This is the outer length of a drone's rear arm, between its folding joint and the motor pod. Two per drone, 200 a year.

Distances are from the rotor's axis, along the arm:
- The pod's socket is 30.1 mm in bore, with its mouth at 86 and its floor at 49. An M4 screw from directly below, at 70, must enter the part. It sets the rotor upright and keeps the pod on.
- The joint's socket is 30.2 mm in bore, with its mouth at 337 and its floor at 367. Two M3 screws enter from the sides, level with the axis, at 347. The fit is close enough for adhesive.

Three leads, two of 4.5 mm and one of 2.5, run inside with slack for folding.

Design for 200 N upward at the rotor. The arm works in spray, dust and sun.

Both sockets call for a round 30 mm outside, and the leads want it hollow. Drawn 6061-T6 tube of 30 by 1.5 mm does both, with a 27 mm bore. It only needs sawing, drilling, tapping and then anodising, which protects it from the spray.

The length follows from the two socket floors: 367 − 49 = 318 mm.

Bending is greatest at the mouth of the joint: 200 N × 337 mm = 67 N m. The section modulus is 912 mm³, so the stress is 74 MPa, against about 240 at yield.

The two M3 holes are 20 mm from the joint's end and lie on the sides. Lift bends the tube up and down, so they sit where that stress is least. The key hole has to be underneath. It is 21 mm from the pod's end, inside the socket, where bending is small. At 4.1 mm it fits an M4 screw closely, so the pod can't roll.

The part in FreeCAD (millimetres):

```python
"""Rear arm tube, along z. z = 0 is the joint's end, 367 from the rotor's axis; the pod's end is at z = 318, and -x is down."""

import FreeCAD as App
import Part
from FreeCAD import Vector

SIDES = (1, -1)
KEY_FIT = 4.1  # the hole for an M4 screw that stands in a tube as its key
REAR_FOLD = 382
TUBE_D, TUBE_WALL = 30, 1.5
FORK_SEAT = 15
FERRULE_SCREW = 35
TUBE_SEAT = 49
POD_KEY = 70  # a screw from below sets the rotor's axis upright within 0.2 degrees, and keeps the pod on its tube
REAR_TUBE_L = REAR_FOLD - FORK_SEAT - TUBE_SEAT


def rod(start, way, diameter, length):
    """A round boss, or a hole, in the part that is being built."""
    return Part.makeCylinder(diameter / 2, length, Vector(*start), Vector(*way))


def tube(diameter, wall, length):
    outside = Part.makeCylinder(diameter / 2, length)
    return outside.cut(Part.makeCylinder(diameter / 2 - wall, length))


length = REAR_TUBE_L

part = tube(TUBE_D, TUBE_WALL, length)
for s in SIDES:
    part = part.cut(rod((0, 0, FERRULE_SCREW - FORK_SEAT), (0, s, 0), 3, TUBE_D))
part = part.cut(rod((0, 0, length - POD_KEY + TUBE_SEAT), (-1, 0, 0), KEY_FIT, TUBE_D))

result = part
Part.show(result)
```
